- Seat: an oblong bore 27 × 5.6 mm, corner radius 1.5 mm, 3 mm long. Datum: its centre, Y along the width. The grommet is bonded into it.
- Function: grips the leads of a powered prosthetic hand at both ends of their slack, so that wrist movement never pulls on a plug.
- Leads: 1.1 mm thick, side by side at 1.2 mm pitch, in one group of five and one of two.
- At one end of the slack the groups are centred on y 0 and y −9.4; at the other on y 8.8 and y −8.8. One design for both is wanted.
- The leads arrive with plugs already fitted, too big for a 1.1 mm hole.
- Dry, worn against the arm, flexed all day.
- Needed: 400 a year.

Plugs that are already fitted rule out closed holes, so the leads enter sideways through two slits, one from each end of the block. Each slit is 0.9 mm high for leads of 1.1 mm; the rubber is squeezed by 0.2 mm and grips them.

The slit for five leads runs from y −3 out to the edge. It takes the group at y 0 and equally at y 8.8, so one shape serves both places. The slit for two starts at y −7.6 and covers both of their positions. Between the slits 4.6 mm of solid rubber holds the upper and lower halves together.

The outside matches the seat at 27 × 5.6 × 3 mm, and the bore keeps the slits shut. Its outer edges are chamfered by 0.6 mm to start it in the bore. The bond holds it there when the leads pull; the fit alone would let it slide out.

EPDM is soft enough to grip without cutting the insulation. The block is pressed between two simple plates whose blades form the slits.

The model, in build123d:

```python
"""Cable grommet. Grips the two ribbons of leads at each end of their slack; they are slid in sideways, plugs and all."""

from build123d import *

ADD = Mode.ADD
CUT = Mode.SUBTRACT
AMP_SITES = [(41.5, -10), (41.5, 5)]
CUFF_H = 10.6
CUFF_R = 4
SLEEVE_W = 32
CUFF_BORE = 2.5
PAIR_D = 1.1
LEAD_PITCH = 1.2
RIBBON_Y = 8.8
GROMMET_L = 3
DIGIT_LEADS = ("index", "thumb", "middle", "ring", "little")


def both(half):
    return (-half, half)


def outline(corners):
    """A face through corners (u, v) or (u, v, radius)."""
    with BuildSketch() as sketch:
        Polygon(*[c[:2] for c in corners], align=None)
        for u, v, r in (c for c in corners if len(c) > 2 and c[2]):
            fillet(sketch.vertices().sort_by_distance((u, v, 0))[0], r)
    return sketch.face()


def oblong(us, vs, r=0, r_top=None):
    top = r if r_top is None else r_top
    return outline([(us[0], vs[0], r), (us[1], vs[0], r), (us[1], vs[1], top), (us[0], vs[1], top)])


def prism(face, axis, span, mode=ADD, place=Location()):
    """Extrudes a sketch over a span of an axis; the sketch lies in (y, z), (x, z) or (x, y)."""
    plane, unit = {"X": (Plane.YZ, Vector(1, 0, 0)), "Y": (Plane.XZ, Vector(0, 1, 0)), "Z": (Plane.XY, Vector(0, 0, 1))}[axis]
    add(Solid.extrude(face.moved(Pos(unit * span[0]) * plane.location), unit * (span[1] - span[0])).moved(place), mode=mode)


def flat_tube(width, height, inset=0):
    return oblong(both(width / 2 - inset), both(height / 2 - inset), CUFF_R - inset)


with BuildPart() as grommet:
    prism(flat_tube(SLEEVE_W, CUFF_H, CUFF_BORE), "X", both(GROMMET_L / 2))
    chamfer([edge for face in grommet.faces().filter_by(Axis.X) for edge in face.outer_wire().edges()], 0.6)
    for side, middle, count in ((1, 0, len(DIGIT_LEADS)), (-1, RIBBON_Y, len(AMP_SITES))):
        prism(oblong(sorted((side * (middle - count * LEAD_PITCH / 2), side * SLEEVE_W)), both(PAIR_D / 2 - 0.1), 0.4), "X", both(GROMMET_L), CUT)

result = grommet.part
```
